Between a turning spindle and the beam of a robot's forearm sits this coupling. From the spindle's end face, on its axis: the nose is 17 mm in diameter, with four M3 threads at (±4.2, ±3.6) mm and a 2.5 mm pin 6 mm above centre that stands 3 mm out. A fixed housing ends 1.9 mm behind that face. The beam, 39.6 mm wide and 20 mm high at this end, begins 3 mm ahead of it and accepts M3 screws in both sides, 7 and 15 mm from its end. Plates 44 mm wide, 19 mm long and 2 mm thick are screwed onto the beam's top and bottom, flush with its end. Bending is 3.0 N m and stall torque 5 N m. It is for indoor use, 400 a year.

With only 3 mm between spindle and beam, the screws cannot have raised heads. They are countersunk from the beam's side, so the beam butts flat on the wall. The wall is 4.5 mm thick; a seat 1.5 mm deep takes the spindle's nose and centres the hub, and 0.4 mm stays free to the fixed housing.

Two arms, 19 mm long and 2.15 mm thick, hold the beam's sides. They are 20 mm high like the beam, so the top and bottom plates trap their edges. Bending passes there as a couple, with a lever of two thirds of their length: 3.0 / 0.0127 = 236 N, and the side screws hold the beam in.

The pin gives the angle. If it took the stall torque alone, it would press with 5 / 0.006 = 833 N on 2.5 × 3 mm, or 111 MPa, which aluminium 6061-T6 bears. The hub is milled from bar, the beam's socket first and then the spindle's seat.

The model, in CadQuery:

```python
"""Forearm hub: z toward the beam, y up, origin on the axis at the hub's rear face, 1.5 mm behind the spindle's end face."""

import cadquery as cq

CLEAR = {2.5: 2.7, 3: 3.4, 4: 4.5, 5: 5.5}
SINK = {3.4: 6.8, 4.5: 9}  # countersinks for ISO 10642 heads, by clearance hole
SEAT_LEAD = 0.3
PIN_SLIP = 0.03

NOSE_BEARING_BORE = 17  # 6703
SPIGOT_PLAY = 0.05
SOCKET_PLAY = 0.1
PROFILE_W = 40
PROFILE_H = 20
SKIM = 0.2
TENON_W = PROFILE_W - 2 * SKIM
SOCKET_W = TENON_W + SOCKET_PLAY
SHEET_T = 2
STATIONS = (33.5, 41.5)
PLATE_END = 45.5
CLAMP_L = 19
CLAMP_FROM, CLAMP_W = PLATE_END - CLAMP_L, PROFILE_W + 2 * SHEET_T
ROLL_WALL = 4.5
NOSE_PILOT = 1.5
NOSE_SCREWS, NOSE_DOWEL = [(x, y) for x in (-4.2, 4.2) for y in (-3.6, 3.6)], [(0, 6)]

wall_face = cq.Workplane("XY", origin=(0, 0, ROLL_WALL))

# End wall with a clamp cheek on either side of the socket
cheeks = (
    wall_face.box(CLAMP_W, PROFILE_H, CLAMP_L, centered=(True, True, False))
    .cut(wall_face.box(SOCKET_W, 2 * PROFILE_H, CLAMP_L, centered=(True, True, False)))
)
hub = (
    cq.Workplane("XY")
    .box(CLAMP_W, PROFILE_H + 2 * SHEET_T, ROLL_WALL, centered=(True, True, False))
    .union(cheeks)
)

# Lead-in at the socket's mouth
hub = (
    hub.faces(">Z")
    .edges("|Y")
    .filter(lambda e: abs(abs(e.Center().x) - SOCKET_W / 2) < 0.01)
    .chamfer(SEAT_LEAD)
)

# Nose seat, screws and dowel
hub = (
    hub.copyWorkplane(cq.Workplane("XY"))
    .circle((NOSE_BEARING_BORE + SPIGOT_PLAY) / 2)
    .cutBlind(NOSE_PILOT)
    .copyWorkplane(wall_face)
    .pushPoints(NOSE_SCREWS)
    .cskHole(CLEAR[3], SINK[CLEAR[3]], 90)
    .copyWorkplane(wall_face)
    .pushPoints(NOSE_DOWEL)
    .hole(2.5 + PIN_SLIP)
)

# Clamp screws, through both cheeks
side_holes = (
    cq.Workplane("YZ")
    .pushPoints([(0, ROLL_WALL + s - CLAMP_FROM) for s in STATIONS])
    .circle(CLEAR[3] / 2)
    .extrude(CLAMP_W, both=True)
)

result = hub.cut(side_holes)
```
